This end shield closes a conveyor pulley whose motor runs in oil, runs on the ball bearing that locates the drum, and lets oil in and out. Measured inward from the shield's outer face, the shell (317 mm outside, 306 mm bore) starts at 7 mm and is locked at 19 mm by four M6 screws with nuts and four 6 mm pins, alternating every 45°; the 50 x 90 x 20 mm bearing lies at 15 to 35 mm, under a 129 mm cap with four M6 screws on a 110 mm circle; and inside, only a 58 mm shaft collar comes nearer than 70 mm. Two M16 x 1.5 plugs, 12 mm long on 1.5 mm sealing rings, stand opposite each other on a 240 mm circle, the oil stands 36 mm below the axis, the bearing carries about 6 kN, and the yearly need is 1,500.

With the plugs set upright, the lower one is 120 mm below the axis, well under the oil, and drains most of it. The upper one, clear of the oil, serves for filling.

The shield is sand cast in iron, so bosses and ribs cost no extra parts. Its web is only 8 mm thick, too thin for the 10.5 mm of thread that each plug offers beyond its ring. A 28 mm boss behind each hole brings the thread to 16 mm.

There is free room inside, so the stiffening stands on the back: a 104 mm collar behind the bearing, and six ribs 7 mm thick from there to the rim. These hold the bearing square under its 6 kN.

The spigot is 0.09 mm tight in the shell, because the belt's load goes round it at every turn. An O-ring groove inward of the lock holes keeps oil from them. Milled pads in the rim seat the nuts.

The part in build123d (millimetres):

```python
"""Plug shield."""

import math
from build123d import *

rim_break = 0.5
shell_seat_d = 306
lip_d, lip_thickness, lip_chamfer = 316, 7, 1.5
recess_d, recess_floor_d, recess_depth = 294, 288, 29
hub_d, hub_root_d = 130, 132
web_thickness, shield_depth = 8, 48
shield_press, shield_pilot_play = 0.09, 0.12  # H7/r6 in the shell, as the belt's load goes round this seat; the land ahead of the O-ring only guides
hub_shoulder_d = 82
plug_rim_bore, plug_collar_d, plug_boss_d, shield_rib_count, shield_rib_depth = 286, 104, 28, 6, 44
shield_groove_depth = 35
shield_groove_d = 300
shield_groove_width = 5.6
grid_pitch, grid_width, grid_depth, grid_inner_d, grid_outer_d = 8, 1.6, 0.3, 141, 277
gear_bolt_circle = 240
boss_d, boss_height, boss_flank = 25, 1, 45
lock_count, lock_depth, lock_start = 4, 19, 47  # radial screws, with a spring pin midway between each two
lock_screw_d = 6
lock_pin_d, lock_pin_length = 6, 16
pad_radius, pad_width, pad_height, pad_flank, pad_blend = 143, 26, 4.5, 45, 5  # a pad inside the rim under each nut and pin
pad_stock, pad_seat_depth, pad_seat_corner, pad_seat_fillet = 2.5, 28.5, 4.5, 3  # each pad is milled flat
plug_count = 2
plug_d = 16
cap_screw_count = 4
cap_screw_circle = 110
cap_screw_start = 14
cap_thread_depth = 18
drum_bearing, drum_bearing_depth = (50, 90, 20), 35  # 6210, which locates the drum
drum_bearing_press = 0.028
cast_draft = 1.5
cast_fillet = 3
rib_thickness = 7
clearance = {3: 3.4, 4: 4.5, 5: 5.5, 6: 6.6, 10: 11}
pitch = {2.5: 0.45, 3: 0.5, 4: 0.7, 5: 0.8, 6: 1, 10: 1.5}
ABOVE = (Align.CENTER, Align.CENTER, Align.MIN)


def tan(degrees):
    return math.tan(math.radians(degrees))


def polar(radius, degrees, z=0):
    return Vector(radius * math.cos(math.radians(degrees)), radius * math.sin(math.radians(degrees)), z)


def spaced(count, start=0):
    return [start + 360 * k / count for k in range(count)]


def radial(radius, degrees, z=0):
    """A place on a cylinder, with z pointing outward and x along the drum."""
    return Location(Plane(polar(radius, degrees, z), x_dir=(0, 0, 1), z_dir=polar(1, degrees)))


def outline(*corners, plane=Plane.XY):
    """A sketch through corners (u, v), or (u, v, radius) where one is rounded."""
    with BuildSketch(plane) as sketch:
        with BuildLine():
            Polyline(*[c[:2] for c in corners], close=True)
        make_face()
        for u, v, *radius in corners:
            if radius:
                fillet(sketch.vertices().sort_by_distance((u, v, 0))[0], radius[0])
    return sketch.sketch


def half_section(*corners):
    """Half the section of a round piece, through corners (r, z)."""
    return outline(*corners, plane=Plane.XZ)


def drilled(d, depth, thread=0, thread_depth=0, point=118):
    """The room of a blind hole below z = 0, with the drill's point and, if tapped, the thread at its major diameter."""
    mouth = [(thread / 2, 0), (thread / 2, -thread_depth), (d / 2, -thread_depth)] if thread else [(d / 2, 0)]
    with BuildPart() as room:
        revolve(half_section((0, 0), *mouth, (d / 2, -depth), (0, -depth - d / 2 / tan(point / 2))), Axis.Z)
    return room.part


def tapped(d, depth):
    return drilled(round(d - pitch[d], 1), depth + 3 * pitch[d], d, depth)


def boss(d, height, angle=cast_draft):
    """A cast boss on z = 0, d across at its top."""
    with BuildPart() as piece:
        Cone(d / 2 + height * tan(angle), d / 2, height, align=ABOVE)
    return piece.part


def drafted(plan, start, end, angle=cast_draft):
    """A sketch on z = 0, extruded from the height start to the height end, toward which it narrows."""
    base, solids = Plane((0, 0, start), z_dir=(0, 0, end - start)), []
    for face in plan.faces():
        with BuildPart() as piece:
            extrude(face.moved(Pos(0, 0, start)), abs(end - start), dir=base.z_dir)
            draft(piece.faces().filter_by(Axis.Z, reverse=True), base, angle)
        solids.append(piece.part)
    return solids


web_back = -recess_depth - web_thickness
plug_holes = [polar(gear_bolt_circle / 2, angle, boss_height - recess_depth) for angle in spaced(plug_count)]
plug_shield_back = [(plug_rim_bore / 2 + 0.5, -shield_depth), (plug_rim_bore / 2, web_back), (plug_collar_d / 2 + 0.5, web_back), (plug_collar_d / 2, -shield_depth), (hub_shoulder_d / 2, -shield_depth)]
shield_breaks = [  # chamfers where the turned face meets the cast walls of recess and hub
    [(r - side, 1), (r + 2 * side, -2), (r + 2 * side, 1)] for r, side in ((recess_d / 2 + rim_break, -1), (hub_d / 2 - rim_break, 1))
]


def shield_grid(bosses):
    """The chequer of vee grooves that is cast into the web: one solid for each groove."""
    grooves, lines = [], 2 * int(grid_outer_d / 2 / grid_pitch)
    for side in (Plane.XZ, Plane.YZ):
        with BuildPart() as family:
            with BuildSketch(side):
                with Locations((0, -recess_depth)), GridLocations(grid_pitch, 1, lines, 1):
                    Polygon((0, -grid_depth), (grid_width, grid_depth), (-grid_width, grid_depth), align=None)
            extrude(amount=grid_outer_d, both=True)
            with BuildSketch():
                Circle(grid_outer_d / 2)
                Circle(grid_inner_d / 2, mode=Mode.SUBTRACT)
                with Locations(*[(place.X, place.Y) for place in bosses]):
                    Circle(boss_d / 2 + 1, mode=Mode.SUBTRACT)
            extrude(amount=-shield_depth, mode=Mode.INTERSECT)
        grooves += family.solids()
    return grooves


def shield_section(back):
    """Origin in the outer face; the shield lies below it. The corners of its back run from the rim to the hub."""
    spigot, pilot = (shell_seat_d + shield_press) / 2, (shell_seat_d - shield_pilot_play) / 2
    bearing, groove = (drum_bearing[1] - drum_bearing_press) / 2, shield_groove_d / 2
    return half_section(
        (bearing, -1), (bearing + 1, 0), (hub_d / 2, 0), (hub_root_d / 2, -recess_depth, 4), (recess_floor_d / 2, -recess_depth, 5), (recess_d / 2, 0),
        (lip_d / 2 - lip_chamfer, 0), (lip_d / 2, -lip_chamfer), (lip_d / 2, 0.5 - lip_thickness), (lip_d / 2 - 0.5, -lip_thickness), (spigot, -lip_thickness),
        (spigot, -shield_groove_depth), (groove, -shield_groove_depth), (groove, -shield_groove_depth - shield_groove_width), (pilot, -shield_groove_depth - shield_groove_width),
        (pilot, 2 - shield_depth), (pilot - 1, -shield_depth), *back, (hub_shoulder_d / 2, -drum_bearing_depth), (bearing, -drum_bearing_depth),
    )


def lock_pad():
    """One pad as cast, on +x: round about its hole, straight down to the web, leaning with the draft, and blended into its stretch of the rim."""
    height, back, stretch = pad_stock + pad_height - 1, shield_groove_d / 2, 90 / lock_count
    top = pad_width / 2 - pad_stock * tan(pad_flank)
    foot = top + height * tan(pad_flank)
    wall = half_section((recess_floor_d / 2 + 0.1, -recess_depth), (back, -recess_depth), (back, 0), (recess_d / 2 + 0.1, 0))
    with BuildPart() as mound:
        Cone(top, foot, height, align=ABOVE, rotation=(0, 0, 180))
        extrude(outline((-top, 0), (top, 0), (foot, height), (-foot, height), plane=Plane.YZ), -recess_depth)
    with BuildPart() as pad:
        with Locations(radial(pad_radius - pad_stock, 0, -lock_depth) * Rot(0, -2 * cast_draft, 0)):
            add(mound.part)
        split(bisect_by=Plane.XY.offset(-recess_depth))
        revolve(wall.rotate(Axis.Z, -stretch / 2), Axis.Z, stretch)
        fillet(inside_corners(pad), pad_blend)
    return pad.part


def shield_casting(section, bosses, stock=0):
    """A revolved section with the pads in its rim and the bosses on its web."""
    height = boss_height + stock
    with BuildPart() as casting:
        revolve(section, Axis.Z)
        with PolarLocations(0, 2 * lock_count, lock_start):
            add(lock_pad())
        with Locations(*[place - (0, 0, boss_height) for place in bosses]):
            add(boss(boss_d - 2 * height * tan(boss_flank), height, boss_flank))
    return casting.part


def ribbed(blank):
    """The plug shield's back with ribs from collar to rim, and a boss behind each plug."""
    with BuildSketch() as plan:
        with PolarLocations((plug_rim_bore + plug_collar_d) / 4, shield_rib_count, 180 / shield_rib_count):
            Rectangle((plug_rim_bore - plug_collar_d) / 2 + 4, rib_thickness)
        with PolarLocations(gear_bolt_circle / 2, plug_count):
            Circle(plug_boss_d / 2)
    with BuildPart() as casting:
        add(blank)
        add(drafted(plan.sketch, web_back, -shield_rib_depth))
        behind = casting.edges().filter_by_position(Axis.Z, -shield_rib_depth - 0.01, web_back + 0.01)
        fillet(inside_corners(casting, [edge for edge in behind if (edge @ 0.5).project_to_plane(Plane.XY).length < shield_groove_d / 2 - 1]), cast_fillet)
    return casting.part


def shield_cuts():
    """What is machined in the shield after facing: the face's chamfers, the cap's threads, the pads' seats, and the holes of screws and pins, which are drilled through the shell's holes once the shield is pressed home."""
    with BuildPart() as cuts:
        for section in shield_breaks:
            revolve(half_section(*section), Axis.Z)
        with Locations(*[polar(cap_screw_circle / 2, angle) for angle in spaced(cap_screw_count, cap_screw_start)]):
            add(tapped(6, cap_thread_depth))
        with BuildSketch():
            with PolarLocations(pad_radius - pad_seat_corner - 0.5, 2 * lock_count, lock_start):
                RectangleRounded(2 * pad_seat_corner + 1, pad_width + 2 * pad_seat_corner, pad_seat_corner)
        extrude(amount=-pad_seat_depth)
        fillet(level(cuts, -pad_seat_depth), pad_seat_fillet)
        for d, start in ((clearance[lock_screw_d], lock_start), (lock_pin_d, lock_start + 180 / lock_count)):
            with Locations(*[radial(pad_radius - 1, angle, -lock_depth) for angle in spaced(lock_count, start)]):
                Cylinder(d / 2, lock_pin_length, align=ABOVE)
    return cuts.part


def inside_corners(casting, edges=None, hollow=True):
    """The sharp hollow edges of a casting, or those among the given ones; on the shape of a room they aren't hollow."""
    faces, found = [(face, set(face.edges())) for face in casting.faces()], []
    for edge in edges or casting.edges():
        point = edge @ 0.5
        normals = [face.normal_at(point) for face, rim in faces if edge in rim]
        if len(normals) == 2 and normals[0].dot(normals[1]) < 0.95 and casting.part.is_inside(point + (normals[0] - normals[1]) * 0.05) == hollow:
            found.append(edge)
    return found


def level(casting, z):
    return casting.edges().filter_by(Plane.XY).filter_by_position(Axis.Z, z - 0.01, z + 0.01)


with BuildPart() as shield:
    add(ribbed(shield_casting(shield_section(plug_shield_back), plug_holes)))
    add(shield_cuts(), mode=Mode.SUBTRACT)
    with Locations(*plug_holes):
        Hole(plug_d / 2, shield_depth)  # M16 x 1.5
    add(shield_grid(plug_holes), mode=Mode.SUBTRACT, clean=False)

result = shield.part
```
